We need a shaft that takes a worm wheel's torque out through a robot's hull wall to a small chain sprocket. All distances are from the wall's outer face.

Outside, the sprocket's hub runs from 0.5 to 12.8 mm. It has a hexagon bore, 10 mm across flats, and a recess 2 mm deep in its outer end for an end washer. The chain pulls 1,010 N at 8.2 mm, and the torque is 14.3 N m; both are peaks.

Inside:
- lip seal 15 × 28 × 5, from 0 to 5 mm
- bearings 6001 (12 × 28 × 8), at 5.5 to 13.5 and 36 to 44 mm
- worm wheel, bore 12 mm with a 4 mm keyway, at 44 to 60 mm
- a potentiometer on the shaft's axis, its 4 mm knurled spindle reaching out to 56.5 mm; its plate stands at 63 mm

The outside is under water, the inside dry. Yearly need: 48.

The chain hangs outside the bearings and bends the shaft. At the outer bearing's middle the moment is 1,010 × 17.7 = 17.9 N m, which on 12 mm gives 105 MPa. Torsion adds 42 MPa, and together they make about 128 MPa. The hexagon's root decides, though. It carries the whole torque on 10 mm across flats, 14,300 / (0.188 × 10³) = 76 MPa, and a moment of 1,010 × 7.7 = 7.8 N m, which gives 65 MPa at the flats; together they make about 147 MPa. Stainless 303, which the wet end needs anyway, yields at 190 MPa or more, so that is acceptable.

The shaft is turned from bar against the tailstock, 73.3 mm long. The 15 mm land under the seal is plunge-ground, and its shoulder stops the outer bearing.

A milled hexagon drives the sprocket. The bar there is first turned to 11.4 mm, which trims the corners. The hexagon ends level with the floor of the sprocket's recess, so the end washer seats on the shaft; an M4 thread holds it.

The worm wheel gets a closed seat for a 4 × 14 mm key, and a circlip groove behind it. A 4 mm hole, 7 mm deep, in the inner end grips the potentiometer's knurl, so position is read with no coupling.

The model, in OpenSCAD:

```openscad
// Pinion shaft. z runs outward along its axis; the wall's outer face lies at z = 90.

$fn = 96;
eps = 0.01;

COARSE = 0.7;  // ISO 261 pitch of M4
LEAD_IN = 0.5;
SHAFT_D = 12;
KEY = [4, 2.5];  // DIN 6885, for the shaft's diameter: wide, deep in the shaft
KEY_L = 14;
SWING_WORM_FACE = 12;
WORM_Y = 36;
WHEEL_BEARING_Y = [46, 76.5];
PINION_Y = [90.5, 102.8];
PINION_HEX = 10;
PINION_LAND = 15;
PINION_END_Y = PINION_Y[1] - 2;
POT_PLATE_Y = 24;
POT_PLATE_T = 3;

WHEEL_CLIP_Y = WORM_Y - SWING_WORM_FACE / 2 - 1;
SWING_KEY_Y = WORM_Y + 2;

start = POT_PLATE_Y + POT_PLATE_T + 0.5;
collar = WHEEL_BEARING_Y[1] + 8;
end = PINION_END_Y;
d = SHAFT_D - 0.01;
seat = 11.4;

// A round piece about z; a corner of its half section is [diameter, z].
module turned(corners) {
    rotate_extrude()
        polygon([for (c = corners) [c[0] / 2, c[1]]]);
}

// A blind hole with a drill point, down from the origin.
module drill(d, depth) {
    turned([[0, eps], [d, eps], [d, -depth], [0, -depth - d / 2 / tan(70)]]);
}

// A coarse thread, drilled two pitches deeper.
module tap(d, depth) {
    translate([0, 0, -depth])
        cylinder(d = d, h = depth + eps);
    drill(d - COARSE, depth + 2 * COARSE);
}

module key_seat(z, length) {
    wide = KEY[0];
    deep = KEY[1];
    translate([SHAFT_D / 2 - deep, 0, z])
        rotate([0, 90, 0])
            linear_extrude(deep + eps)
                hull()
                    for (side = [-1, 1])
                        translate([side * (length - wide) / 2, 0])
                            circle(d = wide);
}

module pinion_seat() {
    root = PINION_Y[0] - 1;  // runs into the land
    intersection() {
        turned([[0, root], [seat, root], [seat, end - LEAD_IN],
                [seat - 2 * LEAD_IN, end], [0, end]]);
        translate([0, 0, root - 1])
            cylinder(r = PINION_HEX / 2 / cos(30), h = end - root + 2, $fn = 6);
    }
}

difference() {
    union() {
        turned([
            [0, start], [d - 2 * 0.3, start], [d, start + 0.3],
            [d, WHEEL_CLIP_Y - 0.1], [11.5, WHEEL_CLIP_Y - 0.1],
            [11.5, WHEEL_CLIP_Y + 1], [d, WHEEL_CLIP_Y + 1],
            [d, collar], [PINION_LAND, collar],
            [PINION_LAND, PINION_Y[0] - LEAD_IN],
            [PINION_LAND - 2 * LEAD_IN, PINION_Y[0]], [0, PINION_Y[0]]
        ]);
        pinion_seat();
    }
    key_seat(SWING_KEY_Y, KEY_L);
    translate([0, 0, end])
        tap(4, 8.5);
    translate([0, 0, start])
        mirror([0, 0, 1])
            drill(4, 7);  // takes the potentiometer's knurled spindle
}
```
